One push-button starts and stops a household floor robot, and also shows the charging light. Heights are from the floor, on the button's vertical axis.

- It drives a latching switch: square stem 3.3 mm, top at 44 mm, travel 2.5 mm, about 2 N. The switch body's top is at 38.5 mm.
- It slides in a 24 mm hole in the housing, from 50 to 54 mm high, and must not come out upward.
- Two fixed stops, 7.4 mm across, stand 15 mm either side of the axis with their tops at 45.5 mm. They must take any push beyond the switch's travel, up to a foot's 150 N. Above them, ribs begin 14.2 mm from the axis.
- A 3 mm red lamp stands 7 mm off the axis, its tip at 49.2 mm. Its light must show on top, and the button must clear it when pressed.
- 200,000 a year.

Light has to pass through a piece that may also be stepped on, which points to opal polycarbonate, injection moulded.

The cap is 23 mm across, for 0.5 mm of gap in the hole, and tops out at 55 mm, 1 mm above the housing. A flange of 26.7 mm can't pass the 24 mm hole. Its foot is at 47.7 mm, so it lands on the stops after 2.2 mm, 0.3 mm before the switch's own travel ends. A foot at 48 mm would land only at that end, where a small error in height, or the cap bending, puts a foot's 150 N on the stem. A polycarbonate plate 20 mm across and 1.6 mm thick, clamped at its edge, bends by 0.08 mm under 150 N spread over it. The cap's wall gives a little, so I allow 0.15 mm, which leaves 0.15 mm for errors in height. That is thin: the flange rests on two stops, not all round, so the cap bends further than this sum says, and the 1.6 mm board under the switch may be 0.16 mm too thick. Press the first caps with 150 N over the thickest boards; if the switch reaches its end, the foot must come lower still and the switch must latch sooner. The switch must be one that latches within 2 mm.

A central tube reaches down over the stem by 2.2 mm. Its square socket is 3.5 mm wide, with four small crush ribs that leave 3.22 mm across: 0.08 mm of grip on the stem without a tight tolerance on the whole socket. Pressed, the tube still clears the switch body by 1.1 mm.

The inside is hollow round the tube. The lamp's tip stands 4 mm under the cap at rest and 1.8 mm when pressed.

The part in CadQuery (millimetres):

```python
"""Button."""

import math
import cadquery as cq

RIB_DRAFT = 0.6  # ribs, bosses and bores
PLAY = 0.2  # the socket is this much wider than the stem, between the crush ribs
BUTTON_R = 11.5
BUTTON_Z = 55
BUTTON_SAG = 0.6
BUTTON_FLANGE_Z = 49.2
BUTTON_FOOT = 47.7  # it lands on the stops 0.3 before the switch's travel ends
KNURL_GRIP = 0.08
BOARD_Z = 28.4
BOARD_T = 1.6
BOARD_TOP = BOARD_Z + BOARD_T
SWITCH_OUT = 14
STEM_W = 3.3
STEM_TOP, STEM_GRIP = BOARD_TOP + SWITCH_OUT, 2.2


def lean(height, draft=RIB_DRAFT):
    """How far a drafted face moves over that height."""
    return abs(height) * math.tan(math.radians(draft))


def post(d, start, end, draft=RIB_DRAFT):
    """A round post or bore, d across at z = start, that widens by its draft toward z = end."""
    height = end - start
    return cq.Workplane(obj=cq.Solid.makeCone(
        d / 2, d / 2 + lean(height, draft), abs(height), cq.Vector(0, 0, start), cq.Vector(0, 0, math.copysign(1, height))
    ))


wall, flange_z, tube_z = 1.4, BUTTON_FLANGE_Z, STEM_TOP - STEM_GRIP
edge_z, foot = BUTTON_Z - BUTTON_SAG, BUTTON_FOOT

# the domed top is level at the axis
edge_r = BUTTON_R - 0.1
dome_r = (edge_r**2 + BUTTON_SAG**2) / (2 * BUTTON_SAG)
half = math.atan2(BUTTON_SAG, edge_r)
dome_mid = (dome_r * math.sin(half), BUTTON_Z - dome_r * (1 - math.cos(half)))

button = (
    cq.Workplane("XZ")
    .moveTo(0, BUTTON_Z)
    .threePointArc(dome_mid, (edge_r, edge_z))
    .lineTo(BUTTON_R, flange_z)
    .lineTo(BUTTON_R + 1.8, flange_z)
    .lineTo(BUTTON_R + 1.85, foot)
    .lineTo(BUTTON_R - wall, foot)
    .lineTo(BUTTON_R - wall - 0.1, edge_z - 1.3)
    .lineTo(0, BUTTON_Z - 1.7)
    .close()
    .revolve(360, (0, 0, 0), (0, 1, 0))
    .edges(cq.selectors.NearestToPointSelector((0, 0, edge_z)))
    .fillet(0.6)
)

# a tube whose square socket grips the switch's stem by crush ribs
socket = (
    cq.Workplane("XY", origin=(0, 0, tube_z))
    .rect(STEM_W + PLAY, STEM_W + PLAY)
    .extrude(STEM_GRIP)
)
ribs = (
    cq.Workplane("XY", origin=(0, 0, tube_z))
    .polarArray((STEM_W - KNURL_GRIP) / 2 + 0.25, 0, 360, 4)
    .rect(0.5, 0.8)
    .extrude(STEM_GRIP)
)
mouth_w = STEM_W + 0.6
mouth = (
    cq.Workplane("XY", origin=(0, 0, tube_z))
    .rect(mouth_w, mouth_w)
    .workplane(offset=0.4)
    .rect(mouth_w - 2 * lean(0.4, 45), mouth_w - 2 * lean(0.4, 45))
    .loft(ruled=True)
)
button = (
    button.union(post(6.6, tube_z, BUTTON_Z - 1.2))
    .cut(socket.cut(ribs))
    .cut(mouth)
    .cut(post(2.6, BUTTON_Z - 1.7, STEM_TOP))
)

result = button
```
